Two nylon side plates of a robot's track frame must stand 45 mm apart, face to face, while an M5 screw through both pulls the frame against the end of a 10 mm metal rod. Each plate has a reamed 8 mm hole, 3.5 mm deep, that opens into a wider socket: the rod's end sits in one, the screw's washer in the other. The screw is tightened to 3.5 N m, which is about 3,500 N. Nylon creeps, so this force must not pass through the plates, yet they must be held in place and square. Forty of these distance pieces are needed a year, for indoor use.

If the plates were clamped, the 3,500 N would press on a narrow ring of nylon, which would creep until the screw was loose. So the piece goes right through them: a 12 mm body, 45 mm long, with a spigot of 3.5 mm at each end that comes flush with the socket's floor. Washer, spacer and rod then meet metal on metal.

The shoulders keep the plates apart, and the spigots, 8.05 mm in an 8 mm hole, hold them by a light press. A 0.25 mm chamfer starts them.

The end face is the weakest place. Between the 5.5 mm bore and the chamfer it has 21 mm², so it sees 3,500 / 21 = 167 MPa. 6061-T6 yields at about 276, so aluminium is enough, and lighter than steel. The body keeps the skin of 12 mm bright bar, and only the spigots are turned. The bore clears the screw and is drilled from both ends.

The model, in CadQuery:

```python
"""Plate spacer."""

import cadquery as cq

PRESS = 0.05
M5_CLEAR = 5.5
PIN_LEAD = 0.25
PLATE_X = (22.5, 32)
CROSS_SEAT, SPACER_D, SPIGOT_D = 26, 12, 8


def make_plate_spacer():
    # Its spigots pass through both side plates, so the cross screw (3.5 N m) clamps washer, spacer and rod, metal on metal
    spigots = (
        cq.Workplane("XY")
        .cylinder(2 * CROSS_SEAT, (SPIGOT_D + PRESS) / 2)
        .edges("%CIRCLE")
        .chamfer(PIN_LEAD)
    )
    body = cq.Workplane("XY").cylinder(2 * PLATE_X[0], SPACER_D / 2)
    bore = cq.Workplane("XY").cylinder(2 * CROSS_SEAT, M5_CLEAR / 2)
    return spigots.union(body).cut(bore)


result = make_plate_spacer()
```
